- Hinge pin for two nested steel channels in a hand tool, and the last piece to go in. It enters from one side and pushes out a slave pin.
- Outer channel: 10.8 mm over its two 1 mm walls.
- Inner channel: 8.6 mm over its two 1 mm walls, centred in the outer one. It must swing 24° freely.
- All four holes are 3.2 mm.
- A spring coil surrounds the middle; its bore shrinks to 4.2 mm in use.
- Load: up to 125 N across the pin, in the worst case through one pair of walls.
- Outside, a sliding knob comes within 7 mm of the axis. The ends must not snag a finger or a bag.
- It is never taken apart in normal use. Damp hands; 500,000 a year.

A permanent joint fitted from one side suggests a semi-tubular rivet. It is cold headed from soft C10C steel, which rolls over without splitting, and is nickel plated against damp hands.

The inner channel's 3.2 mm holes turn freely on the 3.0 mm shank, which clears the spring. All 125 N on one section gives 125 / 7.07 = 18 MPa in shear, so strength doesn't decide the size.

The low domed head is 4.8 mm across and 1 mm high. The rolled tail is 4.2 mm across and 0.5 mm high. Both cover the holes with smooth, rounded edges.

The tail's 2.1 mm bore goes only 0.5 mm into the 1 mm outer wall, so the shank is solid where the two channels shear it. The tail is rolled to a fixed height, with 10.8 mm under the head. Rolled tighter, it would squeeze the outer walls on to the inner channel.

CAD program (CadQuery, mm):

```python
"""Pivot rivet. Along z, origin under the head; drawn with its hollow tail rolled over."""

import math

import cadquery as cq

LOWER_W = 10.8
RIVET_D = 3.0
RIVET_HEAD_D, RIVET_HEAD_H, RIVET_RIM, RIVET_RIM_R = 4.8, 1.0, 0.4, 0.3
RIVET_BORE, RIVET_BORE_DEPTH = 2.1, 0.5
CLINCH_D, CLINCH_H, CLINCH_R = 4.2, 0.5, 0.4

grip = -LOWER_W
dome_h = RIVET_HEAD_H - RIVET_RIM
dome_r = ((RIVET_HEAD_D / 2) ** 2 + dome_h**2) / (2 * dome_h)
dome_mid = (RIVET_HEAD_D / 4, RIVET_HEAD_H - dome_r + math.sqrt(dome_r**2 - (RIVET_HEAD_D / 4) ** 2))

rivet = (
    cq.Workplane("XZ")
    .moveTo(0, RIVET_HEAD_H)
    .threePointArc(dome_mid, (RIVET_HEAD_D / 2, RIVET_RIM))
    .lineTo(RIVET_HEAD_D / 2, 0)
    .lineTo(RIVET_D / 2, 0)
    .lineTo(RIVET_D / 2, grip)
    .lineTo(CLINCH_D / 2, grip)
    .lineTo(CLINCH_D / 2, grip - CLINCH_H)
    .lineTo(RIVET_BORE / 2, grip - CLINCH_H)
    .lineTo(RIVET_BORE / 2, grip + RIVET_BORE_DEPTH)
    .lineTo(0, grip + RIVET_BORE_DEPTH)
    .close()
    .revolve(360, (0, 0), (0, 1))
)
rivet = rivet.faces("<Z").edges().fillet(CLINCH_R)
rivet = rivet.edges(cq.selectors.NearestToPointSelector((0, 0, RIVET_RIM))).fillet(RIVET_RIM_R)

result = rivet
```
